A crimper must not run with its jaw guard lifted. This part turns with the guard's hinge pin and holds a microswitch closed while the guard is shut. The datum is the pin's axis.

- **Pin:** 4 mm, pushed in by hand from the right. Its left half has a flat 1.2 mm from the axis, which faces straight back while the guard is shut. The flat's end, at the head's middle plane, must stop against this part.
- **Side plates:** 12 mm apart, centred on that plane.
- **Switch lever:** 3.2 mm wide, in the middle plane, behind the pin. It leans 15.5 degrees forward from upright. Guard shut, its face must be held 7.8 mm from the axis. It switches off 0.26 mm nearer.
- **Safety:** off within 8 degrees of lift, which turns the rear downward.
- **Force:** 0.25 N at the lever.
- **Room:** above the axis 3.6 mm; below it 11 mm, but 3.5 mm in the 3 mm next to the left plate. Swing 169 degrees.
- **Quantity:** 1,500 a year.

The switch must close only when the guard is truly down, so a finger pushes the lever and any lift withdraws it. The finger's tip is centred 7.5 mm from the axis and points 6 degrees down, which is 21.5 degrees from square to the lever. After 5 degrees of lift it has drawn back 7.5 × (cos 21.5° - cos 26.5°) = 0.27 mm, just past the switching point. This is to be tested with the real play.

The tip has a 0.8 mm radius to slide on the lever. The finger is 3 mm wide. Its full sweep of 8.3 mm stays within the room below.

The hub is 11.6 mm long, so the side plates keep the finger in line with the lever. Its 3.3 mm radius fits under the limit above. The bore is 4.12 mm for a hand fit, with a flat in its left half only. The step at the middle stops the pin.

Acetal slides well on the steel lever and moulds to this shape in one shot.

The model, in build123d:

```python
"""Guard cam, as it lies with the guard shut: x points back, y up, and z to the right along the pin's axis from the head's middle plane."""

import math
from build123d import *

PIN_LEAD = 0.4
GUARD_PIN_D = 4
GUARD_FLAT = 1.2
FINGER_REACH, FINGER_DROP, FINGER_TIP_R, FINGER_W = 7.5, 6, 0.8, 3  # the guard cam's finger, with the guard shut
FINGER_HUB_R, FINGER_HUB_L, PUSH_FIT = 3.3, 11.6, 0.12  # the pin slides into cam and guard by hand; the switch's spring takes up the play
GUARD_BOSS_HALF = 14
GUARD_DRAFT = 0.6
GUARD_PIN_L = 2 * GUARD_BOSS_HALF + 3.5


def plus(a, b):
    return (a[0] + b[0], a[1] + b[1])


def turned(point, angle):
    c, s = math.cos(math.radians(angle)), math.sin(math.radians(angle))
    return (point[0] * c - point[1] * s, point[0] * s + point[1] * c)


def heading(a, b):
    return math.degrees(math.atan2(b[1] - a[1], b[0] - a[0]))


FINGER_TIP = turned((FINGER_REACH, 0), -FINGER_DROP)


def wrapped(circles):
    """The outline of a band drawn round circles (centre, radius), given anticlockwise."""
    with BuildSketch() as shape:
        corners = []
        for (a, ra), (b, rb) in zip(circles, circles[1:] + circles[:1]):
            out = heading(a, b) - math.degrees(math.acos((ra - rb) / math.dist(a, b)))
            corners += [plus(a, turned((ra, 0), out)), plus(b, turned((rb, 0), out))]
        Polygon(*corners, align=None)
        for centre, radius in circles:
            with Locations(centre):
                Circle(radius)
    return shape.sketch


def plain_pin(d, length, lead=PIN_LEAD):
    with BuildPart() as pin:
        Cylinder(d / 2, length)
        chamfer(pin.edges().filter_by(GeomType.CIRCLE), lead)
    return pin.part


def keyed_pin(play=0):
    """The flat keys the pin to the guard's left ear and to the guard cam."""
    with BuildPart() as pin:
        add(plain_pin(GUARD_PIN_D + play, GUARD_PIN_L))
        with Locations((GUARD_FLAT, 0, 0)):
            Box(GUARD_PIN_D, GUARD_PIN_D, GUARD_PIN_L, align=(Align.MIN, Align.CENTER, Align.MAX), mode=Mode.SUBTRACT)
    return pin.part


with BuildPart() as cam:
    with BuildSketch():
        Circle(FINGER_HUB_R)
    extrude(amount=FINGER_HUB_L / 2, both=True, taper=GUARD_DRAFT)
    extrude(wrapped([((0, 0), FINGER_HUB_R - FINGER_TIP_R / 2), (FINGER_TIP, FINGER_TIP_R)]), FINGER_W / 2, both=True)
    add(keyed_pin(PUSH_FIT), mode=Mode.SUBTRACT)

result = cam.part
```
